Through the middle of a robot joint, cables must pass a motor shaft that spins at 2,500 rpm, and an encoder at the rear must see how far the output has turned. One tube does both. From the bottom of its seat in the output flange: the flange's bore is 14.5 mm for the first 12.5 mm; the spinning shaft, bore 16, spans 13 to 117.5; the encoder ring, bore 14.5, has its M3 dog-point screw at about 127.6, and is shifted slightly along the tube at assembly; a plastic plate with a 14.52 bore steadies the tube from 134.1 to 136.1. Cable plugs up to 8.5 mm across pass through a sleeve that takes 1.6 mm off the tube's bore. Build 60 a year.

The tube needs a large bore inside a 16 mm shaft, and must stay straight. Precision 304 tube, sawn to 136.5 mm and ground outside, gives both with little work.

The bore is 12 mm, which leaves 10.4 mm in the sleeve for an 8.5 mm plug. The first 12.5 mm is ground to 14.54, a 0.04 mm press in the flange, so the tube turns with the output. The rest is 14.47. That runs with 0.05 mm of play in the steady plate and clears the spinning shaft by 0.77 mm all round.

A flat 0.3 mm deep and 8 mm long is milled round the encoder screw's position. The screw clocks the ring on it, while the length allows the ring to be shifted until its air gap is right. The wall under the flat is still 0.9 mm.

The part in build123d (millimetres):

```python
"""Large cable tube. The flat clocks the encoder ring by its screw, wherever along it the ring is set.
The bottom of the tube's seat in the flange is at z = -19.5, and z rises toward the encoder."""

from build123d import *

class Sizes:
    """Named sizes that belong together."""

    def __init__(self, **sizes):
        self.__dict__.update(sizes)


LARGE = Sizes(name="Large", r=58, band=15, spigot=100, radial=(5, 16), reducer=110, face=-3, ring=(15, 31), ring_pcd=102, ring_screw=(4, 30), output=88, output_pcd=77, output_screw=(4, 20), cup=63, wave=10, mouth=5, plate=4, bearing=29,
              stator=(85, 52), motor=(37, 65), web=76, brake=(70, 18), brake_screw=25, board=101, posts=(38, 20), board_size=(102, 86), lead=40, core=2.2, rated=140, peak=204, speed=150, amps=16)
SPIGOT_PAST = 3
OUTPUT_SEAL, TUBE_BOSS = (20, 26, 4), (24, 3)  # both in the output flange: a seal that runs on the spinning shaft and keeps grease out of its bore, and a boss that lengthens the tube's seat
CABLE_TUBE = 14.5
CABLE_BORE = 12
OUTPUT_RING = (32, 5)
TUBE_FLAT = (8, 0.3)
BOARD_T = 1.6
SHORT_POST = 12
CABLE_PLATE_T = 2
CUT = Mode.SUBTRACT
BOTH = (-1, 1)


def outline(points, plane=Plane.XY):
    """A closed sketch through (u, v) corners; (u, v, r) rounds that corner."""
    corners = [p[:2] for p in points]
    clockwise = sum(a[0] * b[1] - a[1] * b[0] for a, b in zip(corners, corners[1:] + corners[:1])) < 0
    with BuildSketch(plane) as sketch:
        Polygon(*(corners[::-1] if clockwise else corners), align=None)
        for u, v, r in (p for p in points if len(p) == 3):
            fillet(sketch.vertices().sort_by_distance((u, v, 0))[0], r)
    return sketch.sketch


def half_section(points):
    """The sketch of a round piece through (diameter, z) corners; (diameter, z, c) chamfers that corner."""
    spots, corners = [Vector(p[0] / 2, p[1]) for p in points], []
    for k, (p, spot) in enumerate(zip(points, spots)):
        corners += [spot + (spots[(k + s) % len(spots)] - spot).normalized() * p[2] for s in BOTH] if len(p) == 3 else [spot]
    return outline([(c.X, c.Y) for c in corners], Plane.XZ)


def block(x, y, z, mode=Mode.ADD):
    """A box; each size is (from, to), or a width about 0."""
    spans = [s if isinstance(s, tuple) else (-s / 2, s / 2) for s in (x, y, z)]
    with Locations(tuple(sum(s) / 2 for s in spans)):
        Box(*(abs(b - a) for a, b in spans), mode=mode)


def spigot_z(j):
    return -j.band - SPIGOT_PAST


def cap_seat(j):
    return j.board + BOARD_T + SHORT_POST + CABLE_PLATE_T


def tube_seat(j):
    return spigot_z(j) - TUBE_BOSS[1] + 1.5


def output_seal_z(j):
    return j.face - OUTPUT_SEAL[2]


TUBE_SEATS = (CABLE_TUBE + 0.04, CABLE_TUBE - 0.03)  # ground: pressed into the flange, running in the cable plate


def tube_end(j):
    return cap_seat(j) + 0.4


def output_ring_z(j):
    return j.board + BOARD_T + 3


def ring_screw_z(j):
    return output_ring_z(j) + OUTPUT_RING[1] / 2


TUBE_FLAT_Y = TUBE_SEATS[1] / 2 - TUBE_FLAT[1]
j = LARGE

(tight, free), seated = TUBE_SEATS, output_seal_z(j)
with BuildPart() as part:
    revolve(half_section([(CABLE_BORE, tube_seat(j)), (tight, tube_seat(j)), (tight, seated), (free, seated), (free, tube_end(j)), (CABLE_BORE, tube_end(j))]), Axis.Z)
    block(CABLE_TUBE, (TUBE_FLAT_Y, CABLE_TUBE), tuple(ring_screw_z(j) + s * TUBE_FLAT[0] / 2 for s in BOTH), CUT)

result = part.part
```
